Design the underside of a small boat's radio housing; a single piece is required. The datum is the middle of the circuit board's underside, x forward, y to port, z up.

- The case above is 42 x 56 mm outside and 39.2 x 53.2 mm inside, and its rim lies at z = -2.4.
- The 1.6 mm board has 2.5 mm holes on a 31 x 45 mm pattern. Case posts with 1.8 mm pilot holes stand on its upper face there. Nothing else holds the board up.
- The case's aft wall is 1.4 mm thick and has an opening 25.1 mm wide, centred at y = -7, from the rim up to z = 8.85. Six leads, 2.1 mm thick, leave through its top. A tug on them must not reach their solder joints.
- The board carries a motor controller and gets warm.
- A battery lies 11 mm below the datum.

This cover has three jobs besides closing the case: it holds the board, grips the leads and lets heat out.

Four spacers, 5.4 mm across and 2.4 mm high, press the board against the case's posts. Tapping screws pass through their 2.5 mm holes into the pilots, so four screws hold everything.

At the aft edge a tongue, 24.5 mm wide and as thick as the wall, rises into the opening. It stops 1.9 mm below the opening's top, so the 2.1 mm leads are pinched by 0.2 mm. That steadies them but can't be trusted to stop a tug: if tongue and case are each printed 0.1 mm out, no pinch is left. So before the board goes into the case, a 2.5 mm cable tie is drawn tight round each of the three pairs of leads, to lie just inside the wall with its head toward the board, where 5 mm is free. With a tie about 1 mm thick round it, a pair is some 4 mm high and can't pass the 1.9 mm gap, so a tug ends at the wall.

The plate is 1.5 mm thick, with six slots of 20 x 2 mm under the board. A lip 1.2 mm high locates it in the case with 0.3 mm of play. The lowest face, at z = -3.9, stays 7 mm above the battery.

It is printed in ABS on its flat outer face, so lip, spacers and tongue all grow upwards without supports.

The model, in OpenSCAD:

```openscad
// Radio cover.

$fn = 96;

POWER_WIRE = 2.1;  // 1 mm2 lead in thin PVC
RADIO_L = 42;
RADIO_W = 56;
RADIO_CORNER = 2;
CASE_WALL = 1.4;
COVER_T = 1.5;
SPACER_H = 2.4;
COVER_LIP = 1.2;
COVER_PLAY = 0.3;
VENT_L = 20;
VENT_W = 2;
VENT_PITCH = 5;
VENTS = 6;
BOARD_T = 1.6;
POST_PITCH = [31, 45];
POST_D = 5;
POST_HOLE = 2.5;
BATTERY_LEAD_Y = [-14.5, -18];
MOTOR_LEAD_Y = [-4, 4];
WIRE_Z = BOARD_T + 3 * POWER_WIRE;  // they leave the case at this height, pinched by a tongue of the cover
WIRE_GRIP = 0.2;
GATE_Y = (MOTOR_LEAD_Y[1] + BATTERY_LEAD_Y[1]) / 2;  // their opening
GATE_W = MOTOR_LEAD_Y[1] - BATTERY_LEAD_Y[1] + POWER_WIRE + 1;
eps = 0.01;

inside = [RADIO_L - 2 * (CASE_WALL + COVER_PLAY), RADIO_W - 2 * (CASE_WALL + COVER_PLAY)];

module rounded_rectangle(size, r) {
    offset(r = r)
        square([size[0] - 2 * r, size[1] - 2 * r], center = true);
}

module slot(length, width) {
    hull()
        for (x = [-1, 1])
            translate([x * (length - width) / 2, 0])
                circle(d = width);
}

module at_posts() {
    for (x = [-1, 1], y = [-1, 1])
        translate([x * POST_PITCH[0] / 2, y * POST_PITCH[1] / 2, 0])
            children();
}

module plate() {
    translate([0, 0, -SPACER_H - COVER_T])
        linear_extrude(COVER_T)
            difference() {
                rounded_rectangle([RADIO_L, RADIO_W], RADIO_CORNER);
                for (i = [0 : VENTS - 1])
                    translate([0, (i - (VENTS - 1) / 2) * VENT_PITCH])
                        slot(VENT_L, VENT_W);
            }
}

// lip that locates it in the case
module lip() {
    translate([0, 0, -SPACER_H - eps])
        linear_extrude(COVER_LIP + eps)
            difference() {
                rounded_rectangle(inside, RADIO_CORNER - CASE_WALL);
                square([inside[0] - 2 * CASE_WALL, inside[1] - 2 * CASE_WALL], center = true);
            }
}

// tongue that shuts the leads' opening and steadies them; a cable tie round each pair, inside the wall, stops a tug
module tongue() {
    width = GATE_W - 2 * COVER_PLAY;
    height = SPACER_H + WIRE_Z - (POWER_WIRE - WIRE_GRIP) / 2;
    translate([-RADIO_L / 2, GATE_Y - width / 2, -SPACER_H - eps])
        cube([CASE_WALL, width, height + eps]);
}

difference() {
    union() {
        plate();
        lip();
        tongue();
        at_posts()
            translate([0, 0, -SPACER_H - eps])
                cylinder(r = POST_D / 2 + 0.2, h = SPACER_H + eps);
    }
    at_posts()
        translate([0, 0, -SPACER_H - COVER_T - 1])
            cylinder(d = POST_HOLE, h = SPACER_H + COVER_T + 2);
}
```
